- Boom of a quadcopter arm, carrying motor and propeller.
- Datum: its inner end, which stops in a socket. The socket's bore is 30.1 mm and grips the first 39 mm. Three 3 mm pins enter each flank: at 5 and 26 mm on the axis, and at 16 mm, 8 mm below it.
- The outer end stops in the motor pod 230 mm from the datum. A split clamp, also 30.1 mm, holds the last 29 mm.
- The pod has a 3.7 mm wide key on one flank at the very end, and two steel teeth, 3.7 mm wide, that enter from below at 207 and 218 mm.
- Load: 45 N upward at 282 mm, plus 1.2 N·m of motor torque about the upright axis.
- Power and signal leads run inside.
- 800 a year, used outdoors.

The bending moment is greatest where the tube leaves the socket: 45 N x (282 - 39) mm = 10,900 N·mm. A 30 mm tube with a 0.8 mm wall has a section modulus of 522 mm³, so the stress is 21 MPa. The motor rises by 0.4 mm, which keeps the rotor upright. 7075-T6 leaves a large reserve for knocks, and the 28.4 mm bore has ample room for the leads.

The tube is drawn stock, sawn to 230 mm and anodised. The pin holes are 3.1 mm and lie on the flanks, on or near the neutral axis, where thrust stresses the wall least. A cut through one flank at the outer end gives a notch 4 mm wide and 5 mm deep for the pod's key. Two 4 mm holes in the underside take the steel teeth. Pin holes and notch are cut in one clamping, so the motor stands square to the hinge.

CAD program (CadQuery, mm):

```python
"""Arm tube. x = 0 at the hinge end."""

import cadquery as cq

ROTOR_R = 430                       # middle of the aircraft to a rotor shaft
STOP_R = 133                        # middle of the aircraft to a hinge's stop face
TUBE_SEAT = 15
TUBE_D = 30
ARM_WALL = 0.8
CROSS_PINS = [(20, 0), (41, 0), (31, -8)]   # on both flanks
CROSS_PIN_HOLE = 3.1
CLAMP_SCREWS = [(-75, -18), (-64, -18)]
TUBE_END = -52
TUBE_L = ROTOR_R + TUBE_END - STOP_R - TUBE_SEAT
KEY_W, KEY_L = 4, 5                 # clocks the pod on its tube
POD_KEY_HOLE = 4

cross_pins = (
    cq.Workplane("XZ")
    .pushPoints([(x - TUBE_SEAT, z) for x, z in CROSS_PINS])
    .circle(CROSS_PIN_HOLE / 2)
    .extrude(TUBE_D, both=True)
)
key_slot = cq.Workplane("XZ").center(TUBE_L, 0).slot2D(2 * KEY_L, KEY_W).extrude(TUBE_D)
pod_key_holes = (
    cq.Workplane("XY")
    .pushPoints([(TUBE_L + x - TUBE_END, 0) for x, _ in CLAMP_SCREWS])
    .circle(POD_KEY_HOLE / 2)
    .extrude(-TUBE_D)
)

tube = (
    cq.Workplane("YZ")
    .circle(TUBE_D / 2)
    .circle(TUBE_D / 2 - ARM_WALL)
    .extrude(TUBE_L)
    .cut(cross_pins)
    .cut(key_slot)
    .cut(pod_key_holes)
)

result = tube
```
